The encoder at the rear of a servo motor needs a cover that keeps out coolant spray and holds the signal receptacle, which looks square to the shaft; its only load is the plug and cable. Heights count from the motor's mounting face: the cover rests on four pads at 105.1 with M4 threads on an 83 mm circle at 45°, is centred by a 63 mm spigot that ends at 107, and presses a gasket on a seat 74.4 across that runs out under the receptacle, 42 wide, to 49 mm from the axis. Inside, the encoder is 44 across up to 130 and its screw head reaches 137; the receptacle has a 38.1 mm square flange with M3 screws 29.4 apart and needs 12 mm behind it, where its body is 28.5 across, the motor may end at 165, and 20,000 covers are needed a year.

A drum with a square boss on its side is a natural die casting, in A380. The boss's face and hole lie across the die's opening, so a slide forms them, and that face needs no draft.

The receptacle's axis is at 126.5. Its flange then spans 107.4 to 145.6, and the cap can end at 147.5, well inside 165. The closed end is 2.5 mm thick and clears the encoder's screw by 8 mm.

The boss's wall is about 8 mm thick, so M3 holes 5.8 deep stay blind and need no sealing. The bore is 63.4 mm at its mouth and centres on the spigot with 0.2 a side.

The foot and its four ears are 3.5 mm thick; an M4 × 10 screw keeps 6.5 mm of thread. The drum also has 21 low ribs.

CAD program (CadQuery, mm):

```python
"""Encoder cap."""

from math import cos, hypot, radians, sin, sqrt, tan
import cadquery as cq

LENGTH = 147.5
STOCK = 0.6
DRAFT = 1.5
CAST_R = 1.5
TAP_DRILL = {3: 2.5, 4: 3.3, 6: 5}
CLEAR = {3: 3.4, 4: 4.5, 6: 6.6}
GASKET_SET = 1.6
REGISTER_D = 63
CAP_SCREW_CIRCLE = 83
CAP_SEAT_Z = 103.5
CAP_Z = CAP_SEAT_Z + GASKET_SET
CAP_D, CAP_DRAFT, CAP_WALL, CAP_RIBS, CAP_RIB_PITCH, CAP_RIB_H, CAP_RIB_R, CAP_RIB_ROOT_R = 68, 1, 2.5, 21, 13.5, 1.9, 1.2, 1.5
CAP_FOOT_D, CAP_FOOT_T, CAP_EAR_D, CAP_PLAY = 76, 3.5, 11, 0.4
BOSS_X, BOSS_W, BOSS_R, BOSS_BLEND, SIGNAL_Z = 49, 40, 2.5, 3, 126.5
BOSS_WALL = 8  # keeps the receptacle's screw holes blind
SHELL_SCREWS = 29.4
SHELL_HOLE = 29.5
SHELL_THREAD, SHELL_DRILL = 5, 5.8  # blind M3 for the receptacle


def polar(r, angle):
    return r * cos(radians(angle)), r * sin(radians(angle))


def turned(point, angle):
    x, y = point
    c, s = polar(1, angle)
    return x * c - y * s, x * s + y * c


def circle_of(d, count, first=0):
    return [polar(d / 2, first + 360 * k / count) for k in range(count)]


def square_of(a, b):
    return [(a, b), (-a, b), (-a, -b), (a, -b)]


def lean(height, angle):
    return height * tan(radians(angle))


CAP_SCREWS = circle_of(CAP_SCREW_CIRCLE, 4, 45)
RECEPTACLE_SCREWS = square_of(SHELL_SCREWS / 2, SHELL_SCREWS / 2)


def drafted(plan, height):
    """Raises the top outline of a plate, narrowing upwards."""
    return plan.faces(">Z").wires().toPending().extrude(height, combine=False, taper=DRAFT)


def cap_foot(base):
    """Drafted all round, but for the end that the slide forms."""
    plane = cq.Workplane("XY", origin=(0, 0, base))
    plan = plane.circle(CAP_FOOT_D / 2).extrude(-1)
    for angle in (45, 135):
        plan = plan.union(plane.slot2D(CAP_SCREW_CIRCLE + CAP_EAR_D, CAP_EAR_D, angle).extrude(-1))
    plan = (
        plan.union(plane.rect(BOSS_X + 1, BOSS_W + 2, centered=(False, True)).extrude(-1))
        .edges("|Z")
        .filter(lambda e: abs(hypot(e.Center().x, e.Center().y) - CAP_FOOT_D / 2) < 1e-5)
        .fillet(1)
    )
    end = cq.Workplane("YZ", origin=(BOSS_X, 0, base)).rect(100, 100).extrude(5)
    return drafted(plan, CAP_FOOT_T + STOCK).cut(end)


def cap_room(base):
    """The inside of cap and boss."""
    plane = cq.Workplane("XY", origin=(0, 0, base))
    plan = (
        plane.circle((REGISTER_D + CAP_PLAY) / 2)
        .extrude(-1)
        .union(plane.rect(BOSS_X - BOSS_WALL + 0.5, BOSS_W - 2 * CAP_WALL, centered=(False, True)).extrude(-1))
        .edges("|Z")
        .filter(lambda e: abs(e.Center().y) > 1)
        .fillet(3)
    )
    return drafted(plan, LENGTH - CAP_WALL - base).faces(">Z").edges().fillet(CAST_R)


def drum_outline(z, grow):
    """The cap's ribbed section, larger by grow than at its closed end."""
    r, tip, root = CAP_D / 2 + grow, CAP_RIB_R + grow, CAP_RIB_ROOT_R - grow
    centre = CAP_D / 2 + CAP_RIB_H - CAP_RIB_R
    # Each root's arc touches both the drum and the rib's round tip
    x = ((r + root) ** 2 - (tip + root) ** 2 + centre**2) / (2 * centre)
    hub = cq.Vector(x, sqrt((r + root) ** 2 - x * x))
    foot = hub.normalized() * r
    flank = hub + (cq.Vector(centre, 0) - hub).normalized() * root
    angles = [180 + CAP_RIB_PITCH * (k - CAP_RIBS // 2) for k in range(CAP_RIBS)]
    # A blend leaves the drum and runs into each side of the boss
    blend = BOSS_BLEND - grow
    y = (BOSS_W + grow) / 2 + blend - 0.05
    pivot = cq.Vector(sqrt((r + blend) ** 2 - y * y), y)
    leave, arrive = pivot.normalized() * r, pivot - cq.Vector(0, blend)
    inside = arrive + cq.Vector(BOSS_WALL, -BOSS_WALL)

    start = turned((foot.x, -foot.y), angles[0])
    sketch = cq.Workplane("XY", origin=(0, 0, z)).moveTo(*start)
    for a in angles:
        left, right = [turned((flank.x, way * flank.y), a) for way in (-1, 1)]
        sketch = (
            sketch.radiusArc(left, root)
            .threePointArc(polar(centre + tip, a), right)
            .radiusArc(turned((foot.x, foot.y), a), root)
        )
        if a != angles[-1]:
            sketch = sketch.threePointArc(
                polar(r, a + CAP_RIB_PITCH / 2), turned((foot.x, -foot.y), a + CAP_RIB_PITCH)
            )
    return (
        sketch.radiusArc((leave.x, -leave.y), -r)
        .radiusArc((arrive.x, -arrive.y), blend)
        .radiusArc((inside.x, -inside.y), -BOSS_WALL)
        .lineTo(inside.x, inside.y)
        .radiusArc((arrive.x, arrive.y), -BOSS_WALL)
        .radiusArc((leave.x, leave.y), blend)
        .radiusArc(start, -r)
        .close()
    )


def cap_casting():
    base = CAP_Z - STOCK
    grow = lean(LENGTH - base, CAP_DRAFT)
    # Ribbed drum
    drum = drum_outline(base, grow).extrude(LENGTH - base, taper=CAP_DRAFT)
    # Boss for the signal receptacle
    w = BOSS_W / 2
    boss = (
        cq.Workplane("YZ")
        .polyline([(-w - grow / 2, base), (w + grow / 2, base), (w - grow / 2, LENGTH), (grow / 2 - w, LENGTH)])
        .close()
        .extrude(BOSS_X)
        .edges("|X and >Z")
        .fillet(BOSS_R)
    )
    opening = cq.Solid.makeCone(
        SHELL_HOLE / 2 + 0.6, SHELL_HOLE / 2, BOSS_WALL + 2, cq.Vector(BOSS_X, 0, SIGNAL_Z), cq.Vector(-1, 0, 0)
    )
    return drum.union(boss).union(cap_foot(base)).cut(cap_room(base)).cut(opening)


stock = cq.Workplane("XY", origin=(0, 0, CAP_Z)).rect(200, 200).extrude(-5)

result = (
    cap_casting()
    .cut(stock)
    .copyWorkplane(cq.Workplane("XY", origin=(0, 0, CAP_Z + CAP_FOOT_T)))
    .pushPoints(CAP_SCREWS)
    .hole(CLEAR[4], CAP_FOOT_T)
    .copyWorkplane(cq.Workplane("YZ", origin=(BOSS_X, 0, SIGNAL_Z)))
    .pushPoints(RECEPTACLE_SCREWS)
    .cboreHole(TAP_DRILL[3], 3, SHELL_THREAD, SHELL_DRILL)
)
```
